We need a bracket that fixes the knee servo of a small walking robot to the end of its thigh. Measure from the knee axis, at the servo's middle.

The servo points its tail up the thigh, ending at 36.4 mm. Its two side flanges lie 15 mm from the middle and have M2.5 threads: a pair ±8.5 mm fore and aft at 33.7 mm up, and a pair ±15 mm at 23.2 mm up. A panel 23 mm wide stands 2.75 mm proud of each flange and ends 30.2 mm up.

The thigh ends in a flat face 40 mm up, with four M2.5 threads at ±7 mm fore and aft, ±9 mm across. Those screws go in from the servo's side, with heads 1.4 mm high.

The shin's arms swing past 21 mm to each side; flange screws have heads up to 2.5 mm high. A cable must be tied 21 mm behind the axis, level with the thigh's end. The knee stalls at 2.5 N m. Quantity: 300 a year, indoors.

The bracket is a saddle over the servo's tail: a web against the thigh and an ear down each flange. One strip of 5052 aluminium gives this with two bends, then black anodising.

There are 3.6 mm between servo and thigh. With 1.5 mm sheet and 1.4 mm heads, 0.7 remains. At stall each ear passes 1.25 N m into the web and twists it: 3 × 1250 / (26 × 1.5²) = 64 MPa, against about 110 in shear. A 1 mm sheet would see 144.

Each ear divides into two prongs that reach down beside the raised panel to the lower pair of threads. With 0.3 mm of gap round the panel, they place the servo before its four screws a side go in. Sheet and tallest head take 4 of the 6 mm beside the flange, so the shin passes.

A tongue 10.4 mm wide runs back from the web, with two slots for the cable tie. The web also has a 12 mm hole in its middle.

The part in CadQuery (millimetres):

```python
"""Knee bracket, drawn upside down: the origin is on the knee axis, the thigh lies toward -Z and the robot's rear toward +X."""

import math
import cadquery as cq

M25_CLEAR = 2.7
FLANGE = 15
PANEL_R, PANEL_TAIL, PANEL_GAP = 11.5, 30.2, 0.3
LOWER_HOLE = (15, -23.2)
TAIL_HOLE = (8.5, -33.7)
THIN = 1.5
KNEE_WEB, PRONG_R = 38.5, 3.2
KNEE_SCREWS = [(x, y) for x in (-7, 7) for y in (-9, 9)]
KNEE_TIE_X = -21  # on the tongue, in a sketch whose second axis runs forward, toward -X


def both(*points):
    """The points and their mirror images about the second axis."""
    return [(s * x, y) for x, y in points for s in (1, -1)]


def symmetric(corners):
    """A whole outline from its right half, listed upward."""
    return [*corners, *((-x, y) for x, y in reversed(corners))]


def pronged_ear(half, foot, hole):
    """Lies on a servo's flange from its tail up to that side hole; the prongs pilot on the raised panel."""
    outer, inner, tip = hole[0] + PRONG_R, PANEL_R + PANEL_GAP, hole[1] + PRONG_R
    notch = -PANEL_TAIL - PANEL_GAP
    corners = [(half, foot), (half, -35.5), (outer, -29), (outer, tip), (inner, tip), (inner, notch)]
    holes = (
        cq.Workplane("XZ", origin=(0, -FLANGE, 0))
        .pushPoints(both(TAIL_HOLE, hole))
        .circle(M25_CLEAR / 2)
        .extrude(THIN)
    )
    return (
        cq.Workplane("XZ", origin=(0, -FLANGE, 0))
        .polyline(symmetric(corners))
        .close()
        .extrude(THIN)
        .edges("|Y and >Z")
        .fillet(PRONG_R - 0.1)
        .edges("|Y")
        .edges(cq.selectors.BoxSelector((-20, -20, notch - 0.4), (20, 0, notch + 0.4)))
        .fillet(5)
        .edges("|Y")
        .edges(cq.selectors.BoxSelector((-20, -20, -29.4), (20, 0, -28.6)))
        .fillet(2)
        .cut(holes)
    )


def tail_saddle(web):
    """A web across a servo's tail with an ear on each flange. The servo's axis is Y, its tail down."""
    edge, foot = FLANGE - THIN, THIN - web
    s = math.sqrt(0.5)
    return (
        cq.Workplane("YZ")
        .moveTo(0, -web - THIN)
        .lineTo(-edge, -web - THIN)
        .threePointArc((-edge - 2 * THIN * s, foot - 2 * THIN * s), (-FLANGE - THIN, foot))
        .lineTo(-FLANGE, foot)
        .threePointArc((-edge - THIN * s, foot - THIN * s), (-edge, -web))
        .lineTo(0, -web)
        .close()
        .extrude(13, both=True)
        .union(pronged_ear(13, foot, LOWER_HOLE))
        .mirror("XZ", union=True)
    )


tongue_plane = cq.Plane(origin=(0, 0, -KNEE_WEB), xDir=(0, 1, 0), normal=(0, 0, 1))

# A slot on each side of a bridge that takes a cable tie.
tie_slots = (
    cq.Workplane(tongue_plane)
    .pushPoints([(-2.2, KNEE_TIE_X), (2.2, KNEE_TIE_X)])
    .rect(2, 4)
    .extrude(-THIN)
    .edges("|Z")
    .fillet(0.5)
)

tongue = (
    cq.Workplane(tongue_plane)
    .polyline(symmetric([(5.2, KNEE_TIE_X - 4), (5.2, -17), (9, -13)]))
    .close()
    .extrude(-THIN)
    .edges("|Z and >X")
    .fillet(2)
    .edges("|Z")
    .edges(cq.selectors.BoxSelector((16.9, -6, -45), (17.1, 6, -35)))
    .fillet(4)
    .cut(tie_slots)
)

knee_holes = (
    cq.Workplane("XY", origin=(0, 0, -KNEE_WEB))
    .pushPoints(KNEE_SCREWS)
    .circle(M25_CLEAR / 2)
    .pushPoints([(0, 0)])
    .circle(12 / 2)
    .extrude(-THIN)
)

result = tail_saddle(KNEE_WEB).union(tongue).cut(knee_holes)
```
